Driven wheel for a small classroom robot car, also sold loose as a spare. Distances are from the tyre's middle plane.

- Tyre: a silicone ring, 4 mm cord, 32 mm inside as bought. It must stay on by its own stretch.
- Shaft: comes from the inboard side and ends 1.5 mm outboard. Its last 8.5 mm has two flats. At the root it is 5.4 mm across and 3.7 over the flats, at the tip 0.18 less. Behind that it is round. Its end has a 1.8 mm pilot hole, 6.9 mm deep.
- The gearbox's collar is 9.1 mm inboard and must not be rubbed.
- Nothing may stand more than 9 mm outboard.
- It carries 0.75 N and passes on 0.04 N m when held by hand. Children pull it off and refit it.
- 200,000 a year.

The loads are tiny, so this is a thin ABS moulding that spends its material on stiffness.

The rim is 35 mm across and 5 mm wide, with a round groove 1 mm deep. The groove's floor is 33 mm across and stretches the ring by 3%, which holds it. Two slides in the mould form the groove.

A 1.3 mm web closes the inboard side. A cross of ribs, 1.2 mm thick, ties rim to hub, and each rib has two hollow studs.

The hub is 8 mm across and reaches 8.4 mm inboard, so it takes nearly all of the flats and stops 0.7 mm short of the collar. Its bore has the shaft's own taper with 0.1 mm of play. The 0.04 N m presses each flat with about 15 N, roughly 1 MPa. The bore's mouth is round, to clear the shaft's shoulder.

The shaft's end seats under a nose with 1.6 mm of plastic. A 2.4 mm hole lets a 2.2 mm tapping screw through into the pilot.

CAD program (build123d, mm):

```python
"""Wheel."""

from build123d import *

DRAFT, DEEP_DRAFT = 0.6, 2  # degrees, on moulded walls
SMALL_EDGE = 0.3  # the bore's round mouth runs this far past the shaft's shoulder
WHEEL_D = 40
TYRE_CORD = 4
TYRE_R = (WHEEL_D - TYRE_CORD) / 2
TYRE_STRETCH = 0.5  # the groove stretches the ring 3%, by this much in radius; the tyre measures 41 across when fitted
RIM_D, RIM_BORE, RIM_W, WEB_T = 35, 29.8, 5, 1.3
HUB_D, HUB_L, SHAFT_INSET = 8, 8.4, 1.5  # the shaft's end seats under the nose
NOSE_D, NOSE_H, WHEEL_SCREW_HOLE = 7.4, 3.1, 2.4
RIB_T, STUD_D, STUD_HOLE, STUD_H = 1.2, 3.8, 1.8, 3.3
RIBS, STUD_RADII = 4, (6.5, 11.5)  # two hollow studs on each rib
SHAFT_D = 5.4
SHAFT_FLATS = 3.7
SHAFT_FLAT_L = 8.5
SHAFT_PLAY = 0.1


def flatted(d, flats, turn=0):
    """A circle with two flats: the section of the output shaft."""
    with BuildSketch() as section:
        Circle(d / 2)
        Rectangle(d + 1, flats, rotation=turn, mode=Mode.INTERSECT)
    return section.sketch


def rod(d, low, high, draft=0):
    """A round boss, pin or hole along z."""
    with BuildPart() as made:
        with BuildSketch(Plane.XY.offset(low)):
            Circle(d / 2)
        extrude(amount=high - low, taper=draft)
    return made.part


web_top = WEB_T - RIM_W / 2
with BuildPart() as wheel:
    add(rod(RIM_D, -RIM_W / 2, RIM_W / 2))
    Torus(TYRE_R + TYRE_STRETCH, TYRE_CORD / 2, mode=Mode.SUBTRACT)
    add(rod(RIM_BORE, RIM_W / 2, web_top, DEEP_DRAFT), mode=Mode.SUBTRACT)
    add(rod(NOSE_D, NOSE_H, web_top, -DRAFT))
    add(rod(HUB_D, -HUB_L, web_top, -DRAFT))
    with BuildSketch(Plane.XY.offset(web_top)):
        for turn in (0, 90):
            Rectangle(RIM_BORE + WEB_T, RIB_T, rotation=turn)
    extrude(amount=RIM_W / 2 - web_top, taper=DRAFT)
    with PolarLocations(0, RIBS), Locations(*[(r, 0) for r in STUD_RADII]):
        add(rod(STUD_D, web_top, STUD_H, DRAFT))
        add(rod(STUD_HOLE, STUD_H, web_top, DRAFT), mode=Mode.SUBTRACT)
    with BuildSketch(Plane.XY.offset(SHAFT_INSET - SHAFT_FLAT_L)):  # TT output shaft
        add(flatted(SHAFT_D + SHAFT_PLAY, SHAFT_FLATS + SHAFT_PLAY))
    extrude(amount=SHAFT_FLAT_L, taper=DRAFT, mode=Mode.SUBTRACT)
    add(rod(SHAFT_D + 2 * SHAFT_PLAY, -HUB_L, SHAFT_INSET - SHAFT_FLAT_L + SMALL_EDGE), mode=Mode.SUBTRACT)  # clears the shaft's shoulder
    Hole(WHEEL_SCREW_HOLE / 2)

result = wheel.part
```
